Two side covers close the shoulder of a robot that works near abrasive slurry. Each needs a seal between its rim and the painted casting. Positions are from the joint axis, in the plane of the rim.

- Rim outline: an 82 mm arc about the axis; two foot corners of 14 mm radius, centred 52 mm either side and 162 mm below; hollow flanks of 60 mm radius, centred 128 mm out and 105 mm below.
- The casting's land is at least 6 mm wide; the cover's wall is 3 mm.
- Six M4 screws: 63 mm either side and 40 mm above; 57 mm and 45 mm below; 60 mm and 128 mm below.
- Round each screw a 6.9 mm collar on the cover meets the casting and fixes the gap at 1 mm.
- The seal must come off and go back with the cover.
- 40 are needed a year.

The gap is fixed at 1 mm by the collars, so the seal has only to fill it with steady pressure. Closed-cell foam 1.5 mm thick is squeezed by a third. It takes up small errors of cover and paint, and does not soak up slurry.

The piece is laser-cut flat from sheet, so its curved outline needs no cutting die at 40 a year.

It follows the rim as a band 5 mm wide, which covers the cover's 3 mm wall and stays on the casting's land. At each screw the band widens into an ear of 6.5 mm radius, joined to the edge. The hole in it is 7.5 mm, 0.3 mm clear of the collar all round, so no foam is trapped under the collar to hold the cover off. About 2.75 mm of foam remains round each hole. The ears also locate the loose gasket while the cover is fitted.

The part in FreeCAD (millimetres):

```python
"""Shoulder gasket."""

import math
import FreeCAD as App
import Part
from FreeCAD import Vector


def both(value):
    return -value, value


GASKET_FREE = 1.5
LIMITER = 1.2
CHEEK_R = 82
CHEEK_WAIST = [(128, -105, -60), (0, 0, CHEEK_R), (-128, -105, -60)]
SHOULDER_RIM = [(-52, -162, 14), (52, -162, 14), *CHEEK_WAIST]
SHOULDER_SCREWS = [(s * y, z) for y, z in ((63, 40), (57, -45), (60, -128)) for s in both(1)]
CLEAR = {2: 2.4, 2.5: 2.9, 3: 3.4, 4: 4.5, 5: 5.5, 6: 6.6, 8: 9, 10: 11}


def grown(circles, by):
    return [(u, v, r + by) for u, v, r in circles]


def tangents(circles):
    """The outward normal of the straight that leaves each circle."""
    return [math.atan2(b[1] - a[1], b[0] - a[0]) - math.acos((a[2] - b[2]) / math.dist(a[:2], b[:2])) for a, b in zip(circles, [*circles[1:], circles[0]])]


def outline(circles):
    """The face inside the straights and arcs that run round the circles."""
    normals, edges = tangents(circles), []
    on = lambda c, a: Vector(c[0] + c[2] * math.cos(a), c[1] + c[2] * math.sin(a), 0)
    for k, c in enumerate(circles):
        come, go = normals[k - 1], normals[k]
        sweep = (go - come) % math.tau if c[2] > 0 else -((come - go) % math.tau)
        edges.append(Part.Arc(on(c, come), on(c, come + sweep / 2), on(c, go)).toShape())
        edges.append(Part.LineSegment(on(c, go), on(circles[(k + 1) % len(circles)], go)).toShape())
    return Part.Face(Part.Wire(edges))


def pad(circles, height):
    """Extrudes an outline up from the XY plane."""
    return outline(circles).extrude(Vector(0, 0, height))


def rounds(points, d, height):
    """A cylinder at each point."""
    return [Part.makeCylinder(d / 2, height, Vector(*p, 0)) for p in points]


def gasket(rim, screws, m, width):
    opening = pad(grown(rim, -width), GASKET_FREE)
    rim_wire = outline(rim).OuterWire
    for p in screws:
        edge = rim_wire.distToShape(Part.Vertex(*p, 0))[1][0][0]
        opening = opening.cut(pad([(*p, m + 2.5), (edge.x, edge.y, m + 2.5)], GASKET_FREE))
    ring = pad(rim, GASKET_FREE).cut(opening)
    for hole in rounds(screws, CLEAR[m] + 2 * LIMITER + 0.6, GASKET_FREE):
        ring = ring.cut(hole)
    return ring.removeSplitter()


def make_shoulder_gasket():
    return gasket(SHOULDER_RIM, SHOULDER_SCREWS, 4, 5)


result = make_shoulder_gasket()
Part.show(result)
```
